The tray, needed 200,000 times a year, holds three AA cells, up to 14.5 × 50.5 mm, lengthwise in a toy's belly, 31.6 mm above the floor and 14.7 mm apart, and is loaded from below. From the toy's middle, contact plates 0.5 mm thick and 9.2 mm high, 12.6 or 27.3 mm wide, stand with their backs 28 mm to front and rear; the two narrow ones, front left and rear right, each have a solder tag 2.4 mm wide that runs 5 mm out behind the plate, 12 mm from the middle and up to 37.2 mm high; gears of 5.5 mm radius and 7 mm crank hubs turn at ±29 mm, 43.5 mm up, the gears 4.7 to 8.3 mm left of the middle, and beside them their clutch pins, which sweep a radius of 4.2 mm, out to 9.2 mm. The gearbox, whose floor is 40.3 mm up, takes a screw 43 mm up on its right face, 9 mm out, the body has slots for support 27 to 28.6 mm up at ±17 mm sideways and ±30 mm lengthwise, and the door's screw needs an M2.5 nut 33 mm behind the middle, 30.8 mm up, that holds when 69 g of cells land on the door from 850 mm. A rib under the gearbox reaches down to 34.4 mm over that nut.

The cells need an insulating box with many small seats, so it is one ABS moulding with 1.2 mm walls, open at the bottom.

Each contact slides up into a plain slot at the end of the bay, behind a window through which the cell touches it. Two narrow channels let solder tags out. The gears reach below the roof, so two hoods dip into the valley between the middle and left cells. They are 1 mm thick, but only 0.4 mm at the edge nearest the middle cell.

A lug on the roof, with a moulded hole, takes the gearbox's screw, and four tabs sit in the body's slots, which stop the tray from hanging on that one screw.

The nut is pressed into a hexagon that opens upward, so tightening the door's screw pulls it down onto its seat. The hexagon is 4.92 mm across flats and such nuts are 4.82 to 5 mm, so a small one lies loose, and the gearbox's rib keeps the screw from pushing it out. In a fall the cells pull on its post. A thick neck and two sloping webs tie the post to the end wall, and ribs bridge the tag's channel, which would otherwise weaken that wall.

The model, in build123d:

```python
"""Battery tray."""

import math
from build123d import *

DRAFT, LEAST_DRAFT = 0.7, 0.55  # ribs and posts; bores and faces that fit
LEAD_IN = 0.35  # chamfers on pins and in bores
CLEAR_D = 2.5
SHAFT_X = 29
SHAFT_Y = 43.5
CRANK_HUB_D = 7
PLAY = 0.2
MODULE = 0.5
OUTPUT_TEETH = 20
OUTPUT_T = 3
OUTPUT_Z = 6.8
CLUTCH_LIFT = 0.6
CASE_LEFT = 11
CASE_RIGHT = 9
CASE_SCREWS = [(-34, 58), (34, 52), (-24.5, 84.2), (0, 43)]
CELL_PITCH = 14.7
CELL_Z = 31.6
BAY_X, BAY_Y, TRAY_WALL, TRAY_RIM, TRAY_TOP, TRAY_TAB = 22.2, 28, 1.2, 27, 40.3, 19.5
TAB_W, TAB_L, TAB_T, TAB_Y = 5, 3.4, 1.5, BAY_Y + 2  # four tabs carry the tray in the body's ribs
TRAY_LUG_W, TRAY_LUG_T, TRAY_LUG_H = 12, 1.5, 6.5  # the gearbox's lowest screw goes through it
CONTACT_T = 0.5
CONTACT_W = 12.6
CONTACT_H = 9.2
TAG_AT = 2.7
TAG_W = 2.4
TAG_L = 4.5
TAG_R = 0.5
CONTACT_LIP = 0.7  # thinner than a cell's shortest nub, 1 mm
DOOR_SCREW_Y = 33
DOOR_SCREW_D = 2.5
NUT_AF, NUT_T, NUT_Z, NUT_MOUTH = 5, 2, 30.8, 1.2
NUT_WEB_X, NUT_WEB_TOP = 3.3, 39.4  # two webs tie the nut's post to the tray's end wall
SHAFTS = [(-SHAFT_X, SHAFT_Y), (SHAFT_X, SHAFT_Y)]
UP = (Align.CENTER, Align.CENTER, Align.MIN)


def post(at, d, z0, z1, draft=DRAFT):
    """A round post or core pin that is d across at z0 and widens toward z1."""
    plane = Plane((*tuple(at)[:2], z0), (1, 0, 0), (0, 0, z1 - z0))
    grow = abs(z1 - z0) * math.tan(math.radians(draft))
    return Solid.make_cone(d / 2, d / 2 + grow, abs(z1 - z0), plane) if draft else Solid.make_cylinder(d / 2, abs(z1 - z0), plane)


def mouth(at, d, face, way):
    """The lead-in of a bore that opens in a face; way: whether that face looks up (1) or down (-1)."""
    return post(at, d - 0.2, face - way * (LEAD_IN + 0.1), face + way * 0.1, 45)


def beside(points, gap, closed=False):
    """A line of points moved gap to its right, with mitred corners."""
    line = [Vector(p) for p in points]
    normals = [(b - a).normalized().cross(Vector(0, 0, 1)) for a, b in zip(line, line[1:] + line[:closed])]
    pairs = zip(normals[-1:] + normals[:-1], normals) if closed else zip(normals[:1] + normals, normals + normals[-1:])
    return [tuple(p + (a + b) * (gap / (1 + a.dot(b))))[:2] for p, (a, b) in zip(line, pairs)]


def prism(points, z0, z1, grow=0.0, draft=DRAFT):
    """An anticlockwise outline, grown all round, that stands at z0 and widens toward z1."""
    more = abs(z1 - z0) * math.tan(math.radians(draft))
    return Solid.make_loft([Wire.make_polygon([(*p, z) for p in beside(points, gap, True)]) for z, gap in ((z0, grow), (z1, grow + more))], ruled=True)


def rib(line, width, z0, z1, draft=DRAFT):
    """A rib, or the steel for a groove, along a line of points."""
    return prism(beside(line, width / 2) + beside(line, -width / 2)[::-1], z0, z1, draft=draft)


CONTACTS = [(CELL_PITCH, -1, 1), (CELL_PITCH / 2, 1, 2), (-CELL_PITCH / 2, -1, 2), (-CELL_PITCH, 1, 1)]  # x, which end, how many cells


def tag_notches():
    top = TRAY_RIM + CONTACT_H + TAG_R + CONTACT_T + 0.2
    reach = {-1: -BAY_Y - 2, 1: BAY_Y + TAG_R + TAG_L}  # the rear tag goes up between the nut's braces
    return [prism(oblong(x + end * TAG_AT - TAG_W / 2, x + end * TAG_AT + TAG_W / 2, end * (BAY_Y - CONTACT_T), reach[end]), top, TRAY_RIM - 2, 0.2)
            for x, end, cells in CONTACTS if cells == 1]


def oblong(x0, x1, y0, y1):
    (left, right), (near, far) = sorted((x0, x1)), sorted((y0, y1))
    return [(left, near), (right, near), (right, far), (left, far)]


def gear_hollows(wall=0.0):
    """The output gears, with room to lift off their clutch pins, dip into the tray's roof."""
    start, end = OUTPUT_Z - OUTPUT_T / 2 - CLUTCH_LIFT - 0.35 - wall, CASE_LEFT - 1 + wall
    return [Solid.make_cylinder(MODULE * OUTPUT_TEETH / 2 + 0.9 + wall, end - start, Plane((start, y, SHAFT_Y), z_dir=(1, 0, 0))) for y, _ in SHAFTS]


def tray_lug_pin(length=3):
    """The hole in the tray's lug."""
    return Solid.make_cylinder(CLEAR_D / 2, length, Plane((0.5 - CASE_RIGHT, *CASE_SCREWS[-1]), z_dir=(-1, 0, 0)))


def nut_braces():
    """The door's load goes from the nut's post into the end wall by a neck with two webs, and past the tag's slot by a bridge of ribs"""
    top, wall, back = NUT_Z + NUT_T + NUT_MOUTH, BAY_Y + TRAY_WALL / 2, BAY_Y + TAG_R + TAG_L + PLAY
    outer, inner = TAB_W - TRAY_TAB + PLAY, TAG_AT - CELL_PITCH + TAG_W / 2 + PLAY + TRAY_WALL
    with BuildPart() as braces:
        add([rib([(x, wall), (x, DOOR_SCREW_Y - 1)], TRAY_WALL - 0.2, NUT_WEB_TOP + 1, TRAY_RIM, LEAST_DRAFT) for x in (-NUT_WEB_X, NUT_WEB_X)])
        split(bisect_by=Plane((0, wall, NUT_WEB_TOP), z_dir=(0, NUT_WEB_TOP - top, DOOR_SCREW_Y - 2 - wall)), keep=Keep.BOTTOM)
        add(prism([(outer, wall), (inner, wall), (inner, back), (-NUT_WEB_X, back), (-NUT_WEB_X, back + TRAY_WALL), (outer, back + TRAY_WALL)],
                  top, TRAY_RIM, draft=LEAST_DRAFT))
        add(prism(oblong(-NUT_WEB_X, NUT_WEB_X, wall, DOOR_SCREW_Y - 2), top, TRAY_RIM, draft=0))
        with Locations((outer, TAB_Y, TRAY_RIM)):
            Box(TRAY_WALL, TAB_L, TAB_T, align=UP)
    return braces.part.solids()


clear = BAY_Y - CONTACT_T - CONTACT_LIP + 0.1
with BuildPart() as hoods:  # under the output gears, between the cells
    add(gear_hollows(1))
    with BuildSketch(Plane.XZ):
        with Locations((0, CELL_Z), (CELL_PITCH, CELL_Z)):
            Circle(CELL_PITCH / 2 - 0.02)
    extrude(amount=BAY_Y, both=True, mode=Mode.SUBTRACT)
with BuildPart() as bay:
    add(prism(oblong(-BAY_X, BAY_X, -clear, clear), TRAY_TOP - TRAY_WALL, TRAY_RIM - 1, -0.1, LEAST_DRAFT))
    for x, end, cells in CONTACTS:  # a slot for each contact, with a window to its cells
        half, top = (CONTACT_W + CELL_PITCH * (cells - 1)) / 2 - 0.04, TRAY_RIM + CONTACT_H + 0.1
        add(prism(oblong(x - half, x + half, end * (BAY_Y - CONTACT_T), end * BAY_Y), top, TRAY_RIM - 1, draft=LEAST_DRAFT))
        add(prism(oblong(x - half + 0.8, x + half - 0.8, end * (BAY_Y - 2), end * (BAY_Y - 0.3)), top, TRAY_RIM - 1, draft=LEAST_DRAFT))
    add(hoods.part, mode=Mode.SUBTRACT)
with BuildPart() as tray:
    add(prism(oblong(-BAY_X, BAY_X, -BAY_Y, BAY_Y), TRAY_TOP, TRAY_RIM, TRAY_WALL - 0.1, LEAST_DRAFT))
    with Locations(*[(a * (TRAY_TAB - TAB_W / 2), b * TAB_Y, TRAY_RIM) for a in (-1, 1) for b in (-1, 1)]):
        Box(TAB_W, TAB_L, TAB_T, align=UP)  # tabs, keyed in the body's ribs
    add(rib([(-CASE_RIGHT - TRAY_LUG_T / 2, way * TRAY_LUG_W / 2) for way in (-1, 1)], TRAY_LUG_T - 0.1, TRAY_TOP + TRAY_LUG_H, TRAY_TOP - 0.1, LEAST_DRAFT))
    add(post((0, DOOR_SCREW_Y), NUT_AF + 3, NUT_Z + NUT_T + NUT_MOUTH, TRAY_RIM))
    add(nut_braces())
    with BuildSketch(Plane((0, DOOR_SCREW_Y, NUT_Z))):
        RegularPolygon(NUT_AF / 2 - 0.04, 6, major_radius=False)
    extrude(amount=NUT_T + 0.2, mode=Mode.SUBTRACT)
    with BuildSketch(Plane((0, DOOR_SCREW_Y, NUT_Z + NUT_T + 0.2))):
        RegularPolygon(NUT_AF / 2 - 0.04, 6, major_radius=False)
    extrude(amount=NUT_MOUTH, taper=-15, mode=Mode.SUBTRACT)
    add([post((0, DOOR_SCREW_Y), DOOR_SCREW_D + 0.4, NUT_Z + 0.1, TRAY_RIM - 1), mouth((0, DOOR_SCREW_Y), DOOR_SCREW_D + 0.5, TRAY_RIM, -1)], mode=Mode.SUBTRACT)
    add(bay.part, mode=Mode.SUBTRACT)
    add([*gear_hollows(), *tag_notches(), tray_lug_pin()], mode=Mode.SUBTRACT)
    with BuildSketch(Plane.YZ):  # clear of the cranks' hubs
        with Locations(*SHAFTS):
            Circle(CRANK_HUB_D / 2 + 0.4)
    extrude(amount=2 * BAY_X, both=True, mode=Mode.SUBTRACT)

result = tray.part
```
